- Closes the underside of a robot's hinged, lit sign and carries its electronics.
- Datum: hinge axis; x forward, z up, sign shut.
- Sign shell: five M2.5 threads face down at z = 62.5: (-282, 0), (-175, ±58), (-62, ±106). Its opening is 226 mm wide at the hinge and narrows at 27° a side to a round tip at x = -294.5. In front its inside curves down, at 65 mm radius about x = -20, z = 11.7, to a lip that stands 72.5° up from straight ahead, seen from the hinge.
- Main lamp board: three M2.5 screws at (-242, 0) and (-66, ±66), underside at z = 67.5. It also lights a red window below.
- A small lamp board and a camera sit over the hinge, undersides in one plane through x = -3, z = 69, tilted 12° forward. The camera's M2 screws are on that line at y = -48 and -88; the lamp board's are at y = ±26, 3.5 mm further back along the slope.
- The body below: a barrel of up to 63 mm radius about the hinge, a hump up to z = 58.5, and a deck at z = 46.5 on which the shut sign rests near its tip, on 3 mm rubber feet.
- The motor presses it down with up to 4 N m.
- Rain, with the boards lacquered against damp; five a year.

A flat cover, a curved apron round the barrel and nine posts in two directions would take several sheet pieces or a costly mould. At five a year the whole is sintered in PA12 and painted.

The plate is 2.5 mm thick with its underside at z = 60, 1.5 mm over the hump. Toward the hinge it turns into an apron of 64.5 mm inner radius, which clears the barrel at every angle. Its front edge stands 75° up from straight ahead, 0.6 mm from the shell's inside. At 74° only 0.2 mm would be left, too little for two sintered parts.

The cover isn't sealed: an open seam runs round it, 0.5 mm wide along the flanks, nearly 3 mm at the apron's front edge and up to 9 mm beside the apron, where the cables pass, so damp gets in and the boards rely on their lacquer.

Two bosses at x = -264 reach down to z = 49.5 for the rubber feet. So far from the hinge, the motor's 4 N m is only 15 N.

Three posts lift the lamp board to its height and four short ones carry the tilted boards; all take melted-in inserts. The camera's two are 4 mm long. The two under the small lamp board stand further back, where the apron falls away, and are 4.8 mm long: 4 mm would leave up to 0.8 mm of air between the back of their feet and the apron, and more than 4.8 mm would soon come through it toward the barrel. A triangular opening lets the red light down. The five screw holes are 3.3 mm for M2.5, since shell and cover are both sintered and vary.

CAD program (CadQuery, mm):

```python
"""Lid back: the cover under the hinged sign, which is called the lid here. The origin is on the hinge axis."""

import math
import cadquery as cq

AXLE_Z = 55                         # height of the hinge axis over the ground
SIDES = (1, -1)
SEAM, GAP = 0.5, 1.5                # between shells; between lid and body
CHEEK_C = (-9, 12)
CHEEK_IN = 113
HALF_WIDTH = 130
EDGE_Z = 48
DOME_R, BLEND_R, FLANK_ANGLE, TIP_REACH, TIP_R = 310, 40, 27, 294, 16
LIP_ANGLE, LIP_R = 70, 64.5
FLANK_WALL = 4.5
BACK_WINDOW = (-232, -96, 58, 5)
BACK_Z, BACK_T = 60, 2.5            # the lid's back cover
BACK_SCREWS = [(-282, 0), (-175, 58), (-175, -58), (-62, 106), (-62, -106)]
BACK_HOLE = 3.3                     # wide for M2.5, as cover and lid are both sintered
BUFFERS = [(-264, 9), (-264, -9)]
SIGN_Z, SIGN_SCREWS = 67.5, [(-242, 0), (-66, 66), (-66, -66)]
SHELF_C, SHELF_TILT, LID_CAMERA_Y, LID_CAMERA_PITCH = (-3, 69), 12, -68, 40
NOSE_X = -320
DECK_Z = AXLE_Z + EDGE_Z - GAP      # the body's deck under the lid, also over the ground
LAMP_PITCH = 52
LAMP_OFFSET = 3.5


def polar(r, angle, centre=(0, 0)):
    return (centre[0] + r * math.cos(math.radians(angle)), centre[1] + r * math.sin(math.radians(angle)))


SHELF = cq.Plane(
    origin=(SHELF_C[0], 0, SHELF_C[1]),
    xDir=(0, 1, 0),
    normal=(math.sin(math.radians(SHELF_TILT)), 0, math.cos(math.radians(SHELF_TILT))),
)
SHELF_SCREWS = [(k * LAMP_PITCH / 2, LAMP_OFFSET) for k in SIDES] + [(LID_CAMERA_Y + k * LID_CAMERA_PITCH / 2, 0) for k in SIDES]


def lid_plan(grow=0):
    """The lid's outline in plan (dome, flank and tip), revolved about the crosswise axis through CHEEK_C, the middle of its round sides at the hinge."""
    flank = math.radians(FLANK_ANGLE)
    tip_c, dome_c = (TIP_REACH - TIP_R, 0), (0, HALF_WIDTH - DOME_R)
    reach = tip_c[0] * math.sin(flank) + TIP_R - BLEND_R - dome_c[1] * math.cos(flank)
    turn = 90 - math.degrees(flank - math.acos(reach / (DOME_R - BLEND_R)))
    blend_c = polar(DOME_R - BLEND_R, turn, dome_c)
    left = [
        (0, HALF_WIDTH + grow),
        polar(DOME_R + grow, (90 + turn) / 2, dome_c),
        polar(BLEND_R + grow, turn, blend_c),
        polar(BLEND_R + grow, (turn + 90 - FLANK_ANGLE) / 2, blend_c),
        polar(BLEND_R + grow, 90 - FLANK_ANGLE, blend_c),
        polar(TIP_R + grow, 90 - FLANK_ANGLE, tip_c),
    ]
    right = [(x, -y) for x, y in left]
    return (
        cq.Workplane("XY", origin=(CHEEK_C[0], 0, CHEEK_C[1]))
        .moveTo(*left[0])
        .threePointArc(left[1], left[2])
        .threePointArc(left[3], left[4])
        .lineTo(*left[5])
        .threePointArc((TIP_REACH + grow, 0), right[5])
        .lineTo(*right[4])
        .threePointArc(right[3], right[2])
        .threePointArc(right[1], right[0])
        .close()
        .revolve(360, (0, 0, 0), (0, 1, 0))
    )


# the side view: a flat cover that ends in a lip round the hinge axis
lip_out = LIP_R + 2
back_top = BACK_Z + BACK_T
back = (
    cq.Workplane("XZ")
    .moveTo(NOSE_X, BACK_Z)
    .lineTo(-math.sqrt(LIP_R**2 - BACK_Z**2), BACK_Z)
    .threePointArc((0, LIP_R), polar(LIP_R, LIP_ANGLE + 5))
    .lineTo(*polar(lip_out, LIP_ANGLE + 5))
    .threePointArc((0, lip_out), (-math.sqrt(lip_out**2 - back_top**2), back_top))
    .lineTo(NOSE_X, back_top)
    .close()
    .extrude(CHEEK_IN - SEAM, both=True)
    .intersect(lid_plan(-FLANK_WALL - SEAM))
)

# window and screw holes
apex, base, half, radius = BACK_WINDOW
cover = cq.Workplane("XY", origin=(0, 0, BACK_Z))
window = (
    cover.polyline([(apex, 0), (base, -half), (base, half)])
    .close()
    .extrude(BACK_T)
    .edges("|Z")
    .fillet(radius)
)
back = back.cut(window).cut(cover.pushPoints(BACK_SCREWS).circle(BACK_HOLE / 2).extrude(BACK_T))

# buffers
back = back.union(cover.pushPoints(BUFFERS).circle(5.5).extrude(-(BACK_Z - (DECK_Z - AXLE_Z + 3))))

# the sign's posts
posts = cq.Workplane("XY", origin=(0, 0, SIGN_Z)).pushPoints(SIGN_SCREWS)
back = back.union(posts.circle(3.75).extrude(-(SIGN_Z - BACK_Z - 1)))
back = back.cut(posts.circle(1.75).extrude(-5.5))

shelf = cq.Workplane(SHELF)
back = (
    back
    # the lamp board's, further back, where the apron falls away
    .union(shelf.pushPoints(SHELF_SCREWS[:2]).circle(3).extrude(-4.8))
    # the camera's
    .union(shelf.pushPoints(SHELF_SCREWS[2:]).circle(3).extrude(-4))
    .cut(shelf.pushPoints(SHELF_SCREWS).circle(1.5).extrude(-8))
)

result = back
```
